At the back of a surveying instrument a sloping face, 136 mm wide, hides four service screws. It needs a lid that a mechanic can pull off without tools and that stays on in transport. Measured down the slope from the face's upper edge, the lid may cover 58 mm, with 6 mm more room above that edge and 10 mm more below for a finger grip. The face itself ends 54.6 mm down. There, and along both sides from 22 mm down, it is stepped back by 5 mm, which leaves it 131 mm wide between the side steps. Behind the upper edge a ledge runs back and up, to 4.4 mm deep and 2.4 mm above the edge. The face has four windows, 58 mm to either side of the centre and 18 and 41.5 mm down the slope; behind each, 12 mm deep on the side away from the centre, is an edge to catch on. It lives outdoors, in sun and from -20 to +50 °C. The yearly need is 3,000.

Pulled by hand and pushed back many times, the lid has to hold by its own spring. I mould it in ASA for the sunlight, as a 2.6 mm plate with a lip over the face's upper edge, a skirt round its lower part and four hooks on its underside.

Each hook is 6 mm wide and tapers from 1.85 mm at the root. Its barb stands out by 0.75 mm, so over 12 mm the root strains by at most 1.5 × 1.85 × 0.75/12² = 1.4%, which ASA takes repeatedly. The backs of the barbs slope, so a pull frees them without breaking anything; I estimate 30 N, to be tested.

A loop, 32 mm wide and 9 mm long, sticks out at the lower edge for the finger. The lower hooks stand close to it and let go first. Two slides in the mould pass under the skirt to free the barbs.

The model, in CadQuery:

```python
"""Panel cover. The backs of its barbs slope, so that a pull of about 30 N on the loop frees it; the lower pair of hooks stands close to the loop.
The origin is the middle of the face's upper edge; y runs up the slope, z out of the face."""

import cadquery as cq

BOTH = (-1, 1)  # left and right of the centre

DRAFT = 1
HOLDER_HALF = 68
PANEL_LENGTH = 57.5
HOOK_X, HOOK_ROWS, HOOK_DEPTH = 58, (-18, -41.5), 12
PANEL_UNDER = [(5, -3.3), (2.3, -4), (0.2, 0), (-22.5, 0), (-22.7, -4.8)]


def drafted(u0, u1, v0, v1, start, end, draft, r=0, corners=None):
    """A block on a rectangle with rounded corners; it narrows toward the end."""
    outline = cq.Sketch().rect(u1 - u0, v1 - v0)
    if r:
        outline = outline.vertices(corners).fillet(r).reset()
    middle = ((u0 + u1) / 2, (v0 + v1) / 2, start)
    return cq.Workplane("XY", origin=middle).placeSketch(outline).extrude(end - start, taper=draft)


end, skirt, barb = -PANEL_LENGTH, PANEL_UNDER[-1][1], -HOOK_DEPTH - 0.05
hook = [(-0.95, 0), (0.9, 0), (0.8, skirt), (0, barb + 0.1), (0.75, barb - 0.35), (0.75, barb - 0.9), (-0.2, barb - 2.8), (-0.8, barb - 2.8)]

part = (
    cq.Workplane("YZ", origin=(-70, 0, 0))
    .polyline([(end - 0.2, skirt), (end, 2.6), (1.7, 2.6), *PANEL_UNDER])
    .close()
    .extrude(140)
    .edges(">Z").edges("<Y").fillet(1.5)
    .edges(">Z").edges(">Y").fillet(3)
)
part = part.intersect(drafted(-HOLDER_HALF - 0.1, HOLDER_HALF + 0.1, -80, 20, skirt, 3, 1.5))
part = part.cut(drafted(-HOLDER_HALF + 2.1, HOLDER_HALF - 2.1, end + 2.2, -10, skirt, 0, DRAFT))
part = part.union(drafted(-16, 16, end - 9, end + 1, skirt, skirt + 2.4, 3, 4, "<Y"))
part = part.cut(drafted(-12, 12, end - 6.3, end - 1.2, skirt, skirt + 2.4, -3, 2))
for s in BOTH:
    for row in HOOK_ROWS:
        part = part.union(
            cq.Workplane("XZ", origin=(0, row, 0))
            .polyline([(s * (HOOK_X + x), z) for x, z in hook])
            .close()
            .extrude(3, both=True)
        )

result = part
```
